- Leads air from a fan into the fabric sleeve of a landing cushion.
- Datum: front face of a 6 mm plywood frame, on the fan's axis.
- The frame has a 35 mm hole there. The fan sits on the far side; its outlet is 36 mm across. Four pilot holes for its screws come through the frame on a 32 mm square and may be covered.
- Sleeve: coated nylon, 0.8 mm thick, slipped on from the front and held by a 4.8 mm cable tie.
- The sleeve is tugged as the cushion unfolds and pressed when the aircraft, 20 kg, lands on it. It must not slip off.
- Stays on the frame for good; damp, -10 to +35 °C.
- 30 pieces a year.

What could fail is the tied sleeve sliding off, so the tube carries a bead. The barrel is 38 mm across and the bead 40 mm, a step of 1 mm all round. The tie sits between flange and bead, on a barrel 12 mm long, and would have to stretch to pass.

Ahead of the bead the outside tapers to 37 mm, which helps the sleeve on. The bore is a straight 34 mm, half a millimetre inside the frame's hole all round. The wall is 2 mm at the barrel.

A flange of 50 × 2 mm gives the glue a broad ring and closes the four pilot holes, which lie 22.6 mm from the axis. It is printed in tough resin standing on that flange. At 30 a year a mould would not pay, and the bead would need a split one.

CAD program (FreeCAD, mm):

```python
"""Cushion nozzle."""

import FreeCAD as App
import Part
from FreeCAD import Vector

NOZZLE_OUT = [(50, 0), (50, 2), (38, 2), (38, 14), (40, 15), (40, 16), (37, 20)]
NOZZLE_BORE = 34
outside = NOZZLE_OUT
inside = [(NOZZLE_BORE, 0), (NOZZLE_BORE, NOZZLE_OUT[-1][1])]

points = [Vector(d / 2, 0, z) for d, z in outside + inside[::-1]]
profile = Part.Face(Part.makePolygon(points + points[:1]))
part = profile.revolve(Vector(0, 0, 0), Vector(0, 0, 1), 360)

result = part
Part.show(result)
```
